- Drives a two-jaw sprue gripper: air pushes it down 9 mm, and a spring returns it.
- Datum: the face under air, gripper open; down is negative.
- Bore: 25 mm, anodised aluminium. Air: 4.9 bar, 8 at most.
- Spring: 22 mm outside, 18.8 mm inside, pressing up on the underside at z −14.
- Lower guide: a plain bush, 10 mm bore, from z −52.5 to −64.5.
- Output: a hardened 4 mm pin across the rod at z −76.6. Links lie on both sides of the rod, the inner ones 4.2 mm apart.
- A switch outside the bore must sense the position through a disc magnet, 20 × 3 mm, carried on the air side.
- Millions of strokes with little oil. 300 a year.

Piston and rod are one piece, so there is no joint to work loose. I turn it from 303 stainless, which cuts freely, resists wet air and is hardly magnetic, so it leaves the magnet's field to the switch.

Steel must not rub on the anodised bore. The head is therefore 24.7 mm and carries a PTFE guide ring in a groove 2.5 mm wide. Above it an O-ring of 2 mm cord seals, in a groove 1.7 mm deep under the bore. The rod is 9.95 mm for the bush, so the piston is guided at two places far apart.

The magnet is glued into a seat 20.5 mm wide and 3.2 mm deep, just below the face. At the lower end the rod is milled to a tongue 4 mm thick, which fits between the inner links. Its hole is reamed 0.02 mm under size, so the pin is pressed in. At 8 bar the push is 393 N, only 25 MPa between pin and tongue.

CAD program (build123d, mm):

```python
"""Gripper piston."""

import functools
import math
from build123d import *

PY = Vector(0, 1, 0)
SIDES = (-1, 1)
CUT = Mode.SUBTRACT
SEAL_DEPTH, SEAL_WIDTH = 1.7, 2.7  # piston groove for an O-ring of 2 mm cord
PLAY = 0.05  # comes off shafts and spigots that slide or run
PRESS = 0.02
GRIP_BORE, BORE_TOP, PISTON_H, GRIP_ROD = 25, 312, 14, 10
MAGNET_SEAT, TONGUE_L = (20.5, 3.2), 6
GUIDE_RING = (22, 2.5)
GUIDE_Z = -12.5
TONGUE = 4
TAIL_X = 9
TAIL_Z = 221
LINK_L = 17
WRIST_PIN_Z = TAIL_Z + math.sqrt(LINK_L ** 2 - TAIL_X ** 2)


def block(x, y, z, mode=Mode.ADD):
    add(Solid.make_box(max(x) - min(x), max(y) - min(y), max(z) - min(z), Plane((min(x), min(y), min(z)))), mode=mode)


def turned(profile, mode=Mode.ADD, place=Location()):
    """Revolves a profile of (diameter, z) about z."""
    add(place * Solid.revolve(Face(Wire.make_polygon([(d / 2, 0, z) for d, z in profile])), 360, Axis.Z), mode=mode)


def holes(d, places, way, depth):
    add([Solid.make_cylinder(d / 2, depth, Plane(Vector(at), z_dir=way)) for at in places], mode=CUT)


def seal_groove(d, z):
    """For an O-ring of 2 mm cord in a bore of diameter d."""
    floor, half = d - 2 * SEAL_DEPTH, SEAL_WIDTH / 2
    turned([(floor, z - half), (d, z - half), (d, z + half), (floor, z + half)], CUT)


@functools.cache
def washer(bore, d, height):
    with BuildPart() as part:
        turned([(bore, 0), (d, 0), (d, height), (bore, height)])
    return part.part


d, rod, pin = GRIP_BORE - 0.3, GRIP_ROD - PLAY, WRIST_PIN_Z - BORE_TOP
magnet, sink = MAGNET_SEAT
with BuildPart() as piston:
    turned([(0, pin - 4.5), (rod - 1, pin - 4.5), (rod, pin - 4), (rod, -PISTON_H), (d, -PISTON_H), (d, -1), (d - 1, 0), (magnet, 0), (magnet, -sink), (0, -sink)])
    seal_groove(GRIP_BORE, -PISTON_H / 2)
    add(Pos(0, 0, GUIDE_Z) * washer(GUIDE_RING[0], GRIP_BORE, GUIDE_RING[1]), mode=CUT)
    for s in SIDES:
        block((-GRIP_ROD, GRIP_ROD), (s * TONGUE / 2, s * GRIP_ROD), (pin - 5, pin + TONGUE_L), CUT)
    holes(4 - PRESS, [(0, -GRIP_ROD, pin)], PY, 2 * GRIP_ROD)

result = piston.part
```
